An underwater gripper is worked by a motor-driven screw inside a sealed tube of 30 mm bore. This part joins the drive's pieces in line and passes the screw's force to the nose piece, whose shoulder is the datum. From there the nose's M22 × 1 male thread reaches 8 mm back. A nut 20 mm across travels behind it, and with its rubber buffer must be stopped 45 mm from the datum. The thrust bearing, 22 mm across, lies from 48 to 59 mm, with a 12 mm clip turning just ahead of it. A motor mount of 24.95 mm lies from 72 to 78 mm and must draw out to the rear; round its middle runs a groove 3.2 mm wide and 23.4 mm across at the root. A set screw on the shaft has to be reached at 68.5 mm. The bearing pushes forward with 500 N, at worst 880, while the jaws grip, and backward with up to as much when they are fully open and the nut is driven against the nose; motor torque is 0.47 N m. The inside is dry; 300 a year.

Everything here shares one axis, so a single turned sleeve of 6061 is the natural form. At 29.5 mm outside it slides into the 30 mm tube, and it is 78 mm long.

The gripping force is forward, so the bearing sits against a solid web, 3 mm thick with a 15 mm hole. In shear round the 22 mm seat, 880 N gives about 4 MPa. The hole leaves the clip 1.5 mm to turn in. The web's front face, at 45 mm, is also the nut's stop. A circlip behind the bearing takes the backward push: 880 N on the 35 mm² shoulder of its groove is 25 MPa, which 6061 bears easily.

Behind the web the bores grow from 22 to 23 to 25 mm. Bearing, circlip and motor mount all go in from the rear, and their seats are bored from the same end, so they run true. The wall is thinnest round the mount, 2.25 mm, where two M3 set screws, 3 mm long, hold it by its groove and stay just under the sleeve's surface.

A 4.5 mm hole gives access to the shaft's set screw. A 4 mm hole takes a hook spanner, to tighten the sleeve on the nose.

The model, in build123d:

```python
"""Screw carrier."""

import math
from functools import cache
from build123d import *

RELIEF = 2
RELIEF_OVER = 0.2
THREAD_L = 8
SEAL_L = 9
YOKE_L = 11
CARRIER_Z = YOKE_L + THREAD_L + SEAL_L
NOSE_L = CARRIER_Z + THREAD_L
BEARING_Z = 76
BEARING_D = 22
BEARING_W = 11
GRUB_Z = 96.5
CARRIER_D, CARRIER_THREAD, CARRIER_ROOM, CARRIER_WEB, CARRIER_WEB_T, CARRIER_BACK, ACCESS_D = 29.5, 22, 21, 15, 3, 23, 4.5
HOOK_D, HOOK_Z = 4, 66  # a hole in the carrier for a hook spanner DIN 1810 B
MOUNT_Z = 100
MOUNT_T = 6
MOUNT_D = 25
MOUNT_GRUBS = (30, 150)
MOTOR_Z = MOUNT_Z + MOUNT_T
DOWN = (Align.CENTER, Align.CENTER, Align.MAX)
CUT = Mode.SUBTRACT


def at(point, way=(0, 0, 1), x=None):
    """A place whose z points along way."""
    return Location(Plane(origin=point, x_dir=x, z_dir=way))


def polar(radius, angle):
    return radius * math.cos(math.radians(angle)), radius * math.sin(math.radians(angle))


def half_section(*corners):
    """A sketch to revolve about z, through corners (diameter, z) or (diameter, z, chamfer)."""
    with BuildSketch(Plane.XZ) as sketch:
        Polygon(*[(c[0] / 2, c[1]) for c in corners], align=None)
        for d, z, size in (c for c in corners if len(c) > 2):
            chamfer(sketch.vertices().sort_by_distance((d / 2, z, 0))[0], size)
    return sketch.sketch


def groove(d, root, start, width):
    """The four corners of a groove in a half section."""
    return (d, start), (root, start), (root, start + width), (d, start + width)


def drilled(places, d, depth):
    with Locations(*places):
        Cylinder(d / 2, depth, align=DOWN, mode=CUT)


CIRCLIP_Z, CIRCLIP_D, CIRCLIP_W = BEARING_Z + BEARING_W, 23, 1.1  # DIN 472 22 x 1
CARRIER_ACCESS, CARRIER_HOOK = ([at((0, CARRIER_D / 2, z), (0, 1, 0))] for z in (GRUB_Z, HOOK_Z))
CARRIER_TAPS = [at((*polar(CARRIER_D / 2, angle), MOUNT_Z + MOUNT_T / 2), (*polar(1, angle), 0)) for angle in MOUNT_GRUBS]


@cache
def make_screw_carrier():
    """Holds the thrust bearing and the motor, and takes the screw's force to the nose. Its web stops the nut.
    z points backward, and the datum, the nose's shoulder, is at z = 28."""
    with BuildPart() as part:
        revolve(half_section((CARRIER_THREAD, CARRIER_Z), (CARRIER_D, CARRIER_Z, 0.4), (CARRIER_D, MOTOR_Z, 0.3), (MOUNT_D, MOTOR_Z, 0.3), (MOUNT_D, MOUNT_Z),
                             (CARRIER_BACK, MOUNT_Z), (CARRIER_BACK, CIRCLIP_Z + 5), (BEARING_D, CIRCLIP_Z + 3),
                             *reversed(groove(BEARING_D, CIRCLIP_D, CIRCLIP_Z, CIRCLIP_W)), (BEARING_D, BEARING_Z), (CARRIER_WEB, BEARING_Z), (CARRIER_WEB, BEARING_Z - CARRIER_WEB_T),
                             (CARRIER_ROOM, BEARING_Z - CARRIER_WEB_T), (CARRIER_ROOM, NOSE_L + RELIEF), (CARRIER_THREAD + RELIEF_OVER, NOSE_L + RELIEF), (CARRIER_THREAD + RELIEF_OVER, NOSE_L),
                             (CARRIER_THREAD, NOSE_L)), Axis.Z)
        drilled(CARRIER_ACCESS, ACCESS_D, CARRIER_D / 4)
        drilled(CARRIER_HOOK, HOOK_D, CARRIER_D / 4)
        drilled(CARRIER_TAPS, 3, CARRIER_D / 4)
    return part.part


result = make_screw_carrier()
```
